A small bevel pinion in a robot's wrist sits on a flanged carrier. How far the carrier stands off its seat sets the play between pinion and wheel. The fitter needs a spacer to set this at assembly.

- Carrier: 70 mm flange, 56 mm spigot, six M3 screws on a 63 mm circle. The spacer lies under the flange, round the spigot.
- Castings and gears together scatter by up to 0.4 mm either way.
- Backlash must be adjustable in steps of 0.015 mm or finer. The pinion has 18 teeth, the wheel 45, with a 20° pressure angle.
- The spacer must not hold the carrier off centre.
- One fitted per robot, 1,500 a year.

Moving the pinion by a distance s changes the backlash by 2 × tan 20° × sin 21.8° × s, or 0.27 s. Steps of 0.05 mm therefore give 0.014 mm each. The nominal shim is 0.5 mm thick, in the middle of a set from 0.1 to 0.9 mm, which covers the scatter both ways.

The ring is laser cut from stainless strip. Strip comes rolled to thickness, and stainless needs no coating that would alter it. One outline serves the whole set.

The outside matches the 70 mm flange. The bore is 56.4 mm and the screw holes are 3.6 mm, so the spigot alone centres the carrier. That leaves 1.5 mm of metal inside the holes and 1.7 mm outside them.

CAD program (build123d, mm):

```python
"""Carrier shim."""

import math
from build123d import *

LEAD_IN = 0.5
PITCH = {3: 0.5, 4: 0.7, 5: 0.8, 6: 1, 8: 1.25, 10: 1.5, 12: 1.75}  # ISO 261
CLEAR = {3: 3.4, 4: 4.5, 5: 5.5, 6: 6.6, 8: 9, 10: 11, 12: 13.5, 16: 18}  # ISO 273, medium; but M16 has 17.5 there
WAVE_FLANGE = 70
WAVE_CIRCLE = 63
WAVE_SPIGOT = 56
WAVE_SCREWS = range(0, 360, 60)
CARRIER_SHIM = 0.5  # sets the bevel pinion's depth: chosen at assembly, 0.1 to 0.9 in steps of 0.05, each 0.014 of backlash
FAR = (0, 1, 0)
UP = (0, 0, 1)
FORE = (1, 0, 0)


def on(point, way, turn=0):
    """The frame at a point whose z looks along way."""
    across = Vector(way).cross(Vector(FAR if way[0] else FORE)).cross(Vector(way))
    return Location(Plane(point, across, way)) * Rot(0, 0, turn)


def at(frame, x=0, y=0, z=0):
    return tuple(round(v, 4) for v in (frame * Pos(x, y, z)).position)


def polar(radius, angle):
    return radius * math.cos(math.radians(angle)), radius * math.sin(math.radians(angle))


def circle(frame, d, angles, z=0):
    """Points on a bolt circle; a whole number of angles stands for so many, evenly spaced astride the x axis."""
    if isinstance(angles, int):
        angles = [(k + 0.5) * 360 / angles for k in range(angles)]
    return [at(frame, *polar(d / 2, a), z) for a in angles]


HOME = Location()


def outline(corners):
    """A polygon of (u, v, corner radius)."""
    with BuildSketch(mode=Mode.PRIVATE) as sketch:
        Polygon(*[c[:2] for c in corners], align=None)
        for u, v, radius in corners:
            if radius:
                fillet(sketch.vertices().sort_by_distance((u, v, 0))[0], radius)
    return sketch.face()


def oblong(u0, u1, v0, v1, radius=0):
    return outline([(u0, v0, radius), (u1, v0, radius), (u1, v1, radius), (u0, v1, radius)])


def disc(d, u=0, v=0):
    return Face(Wire.make_circle(d / 2, Plane((u, v, 0))))


def egg(large, small, apart):
    """Two circles on the u axis, and their common tangents."""
    angle = math.degrees(math.acos((large - small) / 2 / apart))
    (u0, v0), (u1, v1) = polar(large / 2, angle), polar(small / 2, angle)
    with BuildSketch(mode=Mode.PRIVATE) as sketch:
        with BuildLine():
            ThreePointArc((u0, v0), (-large / 2, 0), (u0, -v0))
            Line((u0, -v0), (apart + u1, -v1))
            ThreePointArc((apart + u1, -v1), (apart + small / 2, 0), (apart + u1, v1))
            Line((apart + u1, v1), (u0, v0))
        make_face()
    return sketch.face()


def turned(profile):
    """A closed profile of (diameter, z), revolved about z."""
    with BuildPart(mode=Mode.PRIVATE) as ring:
        with BuildSketch(Plane.XZ):
            Polygon(*[(d / 2, z) for d, z in profile], align=None)
        revolve(axis=Axis.Z)
    return ring.part


def pilot_hole(cut):
    """Diameter and depth of the hole that is drilled ahead of a tap or reamer."""
    if cut.kind == "ream":
        return cut.size - 0.2, cut.depth + 1
    return round(cut.size - PITCH[cut.size] + 0.01, 1), cut.depth + 2 * PITCH[cut.size]


def cut_profile(cut):
    """What a round feature takes away, as (diameter, height over its spot)."""
    d, low, high = cut.size, -cut.depth, cut.above
    if cut.kind == "seat":
        return [(0, low), (d, low), (d, -LEAD_IN), (d + 2 * LEAD_IN, 0), (0, 0)]
    if cut.kind == "spigot":
        return [(d, 0), (cut.rough, 0), (cut.rough, high), (d - 2 * LEAD_IN, high), (d, high - LEAD_IN)]
    if cut.kind == "dot":
        return [(0, low - 0.3 * d), (d, low), (d, high), (0, high)]
    if cut.kind == "countersink":
        return [(0, low), (d, low), (d, (d - cut.rough) / 2), (cut.rough, 0), (0, 0)]
    if cut.kind in ("tap", "ream"):
        pilot, depth = pilot_hole(cut)
        return [(0, -depth - 0.18 * pilot), (pilot, -depth), (pilot, low), (d, low), (d, high), (0, high)]
    return [(0, low), (d, low), (d, high), (0, high)]


def machine(cuts):
    """Takes the listed faces, seats and holes out of the piece that is being built: faces first, then holes."""
    faces, holes = [], []
    for cut in cuts:
        if cut.kind == "slot":
            tool = extrude(Pos(-cut.size[1] / 2, 0) * egg(cut.size[0], *cut.size), cut.depth, dir=-Vector(cut.way), mode=Mode.PRIVATE)
            faces.extend(on(spot, UP, math.degrees(math.atan2(spot[1], spot[0])) + 90) * tool for spot in cut.spots)
            continue
        if cut.kind in ("face", "pocket"):
            u, v = cut.size[0] / 2, cut.size[1] / 2
            tool = extrude(oblong(-u, u, -v, v, 7 * (cut.kind == "pocket")), cut.above, mode=Mode.PRIVATE)
        else:
            tool = turned(cut_profile(cut))
        (holes if cut.kind in ("drill", "tap", "ream") else faces).extend(on(spot, cut.way) * tool for spot in cut.spots)
    for tools in (faces, holes):
        if tools:
            add(tools, mode=Mode.SUBTRACT)


def round_z(d, angles, z):
    return circle(HOME, d, angles, z)


def pierced(shape, *holes):
    """An outline with round holes, given as (diameter, spots)."""
    with BuildSketch(mode=Mode.PRIVATE) as blank:
        add(shape)
        for d, spots in holes:
            with Locations(*[spot[:2] for spot in spots]):
                Circle(d / 2, mode=Mode.SUBTRACT)
    return blank.face()


def carrier_shim_blank():
    return pierced(disc(WAVE_FLANGE), (WAVE_SPIGOT + 0.4, [(0, 0)]), (CLEAR[3] + 0.2, round_z(WAVE_CIRCLE, WAVE_SCREWS, 0)))


blank = carrier_shim_blank()
thick = CARRIER_SHIM
cuts = ()

with BuildPart() as piece:
    extrude(blank, thick, dir=UP)
    machine(cuts)

result = piece.part
```
